This panel is the backbone of a 1U rack cable channel. Moulded finger strips grip its two long edges. Sizes are from its centre.

- Rack: 482.6 mm wide, 43.65 mm high at most; four M6 screws on 465.1 x 31.75 mm centres.
- Strips: their grooves bottom 19 mm above and below centre, and their hooks reach 209 mm to each side. The grooves will suit the thickness chosen.
- Ten keys per edge, at 44.45 mm pitch about the centre, cross the panel. With fillets they are 12.6 mm wide and reach in to 9.9 mm. The middle two locate the strip; the others need 0.5 mm a side for expansion.
- Four latch tongues per edge, 10 mm wide, at ±88.9 and ±177.8 mm, enter the panel from 6 mm outwards and catch on an edge at 13 mm.
- Load: 50 N of cords, 75 mm in front, spread along the width; twist 0.015 rad at most.
- A 100 N lean, spread likewise but 143.5 mm in front, must not bend it permanently.
- Indoors; 30,000 a year.

Twist governs, so I choose a flat steel strip 3 mm thick. The notches leave a web 19.4 mm high, and the average torsion constant is about 240 mm⁴. The cords turn the middle by 3,750 × 465 / (8 × 79,000 × 240) = 0.0115 rad. At 2 mm it would be over three times that.

The lean gives 7,175 × 3 / 158 = 136 MPa of shear in the web, or 236 MPa equivalent, so I take S355.

At this volume a die pierces the holes and blanks the outline; powder coat follows. The bare height is 43.5 mm, which just leaves room for 0.07 mm of powder a face.

The long edges step back to 19 mm over 420 mm, clear of the hooks. The notches are 14 mm wide, but the middle two are 13 mm and centre the strip. Their inner corners have a 3 mm radius, which eases the stress in the web. Eight windows of 12.5 x 7.5 mm take the latches. The rack slots are 6.5 mm wide, so M6 still passes after coating.

CAD program (CadQuery, mm):

```python
"""Back panel."""

import cadquery as cq

LAP = 1  # margin in height when picking the corners to round
WIDTH, HEIGHT = 482.6, 43.5  # EIA-310, 19 inch, 1U: 43.65 at most over the powder
SLOT_SPAN, SLOT_RISE, SLOT_L = 465.1, 31.75, 10.5  # EIA-310 slots for M6 or 12-24 screws
SLOT_W = 6.5  # narrow enough to leave the die its metal between slot and edge
PANEL_T = 3  # a full channel of cords twists the middle by 0.7 degrees
PANEL_R = 1.3
RELIEF_L, EDGE_Z = 420, 19  # the long edges are set back under the hooks
WINDOW_W, WINDOW_H, WINDOW_Z = 12.5, 7.5, 9.25
KEYWAY_W, KEYWAY_Z, KEYWAY_R = 14, 9.7, 3  # an open notch behind each finger; coated, it clears the key's fillets as the strip shrinks and grows
LOCATOR_W = 13  # the two middle notches are narrower and centre the strip
COUNT = 10
PITCH = 44.45
FINGER_X = [(i - (COUNT - 1) / 2) * PITCH for i in range(COUNT)]
LATCH_X = [n * PITCH for n in (-4, -2, 2, 4)]


def turned(points):
    """Points of the upper half, followed by the same turned over."""
    return points + [(-x, -z) for x, z in points]


def notch(x, width, edge, floor):
    """A notch in an upper edge, from right to left."""
    return [(x + width / 2, edge), (x + width / 2, floor), (x - width / 2, floor), (x - width / 2, edge)]


RACK_EAR = [(WIDTH / 2, HEIGHT / 2), (RELIEF_L / 2, HEIGHT / 2), (RELIEF_L / 2, EDGE_Z)]
KEYWAYS = [p for x in FINGER_X[::-1] for p in notch(x, KEYWAY_W if abs(x) > PITCH else LOCATOR_W, EDGE_Z, KEYWAY_Z)]
PANEL_OUTLINE = turned(RACK_EAR + KEYWAYS + [(-x, z) for x, z in RACK_EAR[::-1]])
SLOTS = turned([(side * SLOT_SPAN / 2, SLOT_RISE / 2) for side in (-1, 1)])
WINDOWS = turned([(x, WINDOW_Z) for x in LATCH_X])

blank = (
    cq.Workplane("XZ")
    .polyline(PANEL_OUTLINE)
    .close()
    .extrude(-PANEL_T)
    .edges("|Y")
    .filter(lambda e: abs(e.Center().z) > EDGE_Z - LAP)
    .fillet(PANEL_R)
    .edges("|Y")
    .filter(lambda e: abs(e.Center().z) < KEYWAY_Z + LAP)
    .fillet(KEYWAY_R)
)
slots = cq.Workplane("XZ").pushPoints(SLOTS).slot2D(SLOT_L, SLOT_W).extrude(-PANEL_T)
windows = (
    cq.Workplane("XZ")
    .pushPoints(WINDOWS)
    .rect(WINDOW_W, WINDOW_H)
    .extrude(-PANEL_T)
    .edges("|Y")
    .fillet(PANEL_R)
)

result = blank.cut(slots).cut(windows)
```
